This piece closes the rear of a 40 mm air cylinder for good and is the wall that the piston's rubber stop lands on. Take the shoulder in the housing as datum, z rearward. The seat behind it is 41 mm across and 4.5 mm deep, up to the housing's rear face. That face bolts flat to a machine, so nothing may stand above it. The seat has a groove 42 mm across, from z = 2.3 to 3.3, to hold the piece in.

The stop is a ring, 27 by 20 mm, and must land at z = −0.5. Inside it an 18 mm piston hub can travel to z = 0.5. A 2.5 mm air hole in the bore wall is centred at z = −0.8 and must stay mostly open.

Air pressure is 1.0 MPa, with a proof test at 1.5 MPa; the stop presses with up to 1,056 N at rest. Quantity: 20,000 a year.

The joint never opens again, so the cover needs no screws or ring. It is turned from 6061-T6 bar, since metal this hard would crack if so wide a disc were upset from wire. Its rim is wetted with anaerobic sealant, which makes the joint airtight, then pressed in 0.08 mm tight and swaged: a ring punch sinks the low ledge outside 39 mm and drives its metal into the groove. The bead is 1 mm wide. At proof the air pushes with 1.5 × 1,320 = 1,980 N, which is 15 MPa in shear round a 41 mm circle.

A raised land, 30 mm across and 0.5 mm high, meets the stop and sets the full-width rim back, so that it hides only 0.45 mm of the air hole. Inside it a relief, 20 mm across and 1 mm deep, lets the hub in.

The back has a 35 mm recess, whose floor is 1.5 mm below the housing's rear face, so the thinnest web is 2.5 mm. Taken as a plain disc of that thickness, it sees 1.24 × 1.5 × (20.5 / 2.5)² = 125 MPa at proof, about half the alloy's yield. The ring round the recess stands 0.2 mm below the housing's rear face.

The model, in build123d:

```python
"""Rear cover. The cover with its rim swaged into the body's groove; with rim_stock, as it is before that, its ledge so much higher.

z = 0 is the front of the raised land, 0.5 mm in front of the housing's shoulder; z runs rearward.
"""

from build123d import *

BORE = 40
STROKE = 35
LEAD_IN = 0.3  # chamfer on the front edge of the full-width rim
BUMPER_ROOM = 1.5
BODY_L = 29.5 + STROKE
SEAT_D = 41  # the housing's seat for this cover
PISTON_X = BODY_L - 13.5  # the piston's front, retracted
COVER_L = 5
COVER_X = BODY_L - COVER_L
COVER_PRESS = 0.08
COVER_SUNK = 0.2  # under the rear face, on which the body is mounted
COVER_LAND_D = 30  # raised ring that meets the rear bumper
COVER_LAND_H = 0.5
COVER_RELIEF_D = 20  # clears the piston's hub when the bumper is squeezed
REAR_RECESS_D = 35
REAR_RECESS_DEPTH = 1.5
SWAGE_D = 42
SWAGE_W = 1
SWAGE_LIP = 1.2  # from the rear face to the groove
SWAGE_LEDGE_D = 39  # outside it the rim is a low ledge, which a ring punch sinks to the groove and so drives out into it
PISTON_L = 8
COVER_RELIEF = PISTON_X + PISTON_L + BUMPER_ROOM - COVER_X  # in the rear cover, behind the hub
UP = (Align.CENTER, Align.CENTER, Align.MIN)


def rim(builder, d, z):
    """The circular edges of diameter d at height z."""
    circles = builder.edges().filter_by(GeomType.CIRCLE)
    return circles.filter_by(lambda e: abs(2 * e.radius - d) < 1e-3 and abs(e.arc_center.Z - z) < 1e-3)


def annulus(inner_d, outer_d, z):
    """A flat ring at height z."""
    with BuildSketch(Plane.XY.offset(z), mode=Mode.PRIVATE) as ring:
        Circle(outer_d / 2)
        Circle(inner_d / 2, mode=Mode.SUBTRACT)
    return ring.sketch


rim_stock = 0

d = SEAT_D + COVER_PRESS
with BuildPart() as cover:
    Cylinder(COVER_LAND_D / 2, COVER_LAND_H, align=UP)
    with Locations((0, 0, COVER_LAND_H)):
        Cylinder(d / 2, COVER_L - COVER_LAND_H - SWAGE_LIP + rim_stock, align=UP)
        Cylinder(SWAGE_LEDGE_D / 2, COVER_L - COVER_LAND_H - COVER_SUNK, align=UP)
    chamfer(rim(cover, d, COVER_LAND_H), LEAD_IN)
    Cylinder(COVER_RELIEF_D / 2, COVER_RELIEF, align=UP, mode=Mode.SUBTRACT)
    with Locations((0, 0, COVER_L - REAR_RECESS_DEPTH)):
        Cylinder(REAR_RECESS_D / 2, REAR_RECESS_DEPTH, align=UP, mode=Mode.SUBTRACT)
    if not rim_stock:
        extrude(annulus(BORE, SWAGE_D, COVER_L - SWAGE_LIP), amount=-SWAGE_W)

result = cover.part
```
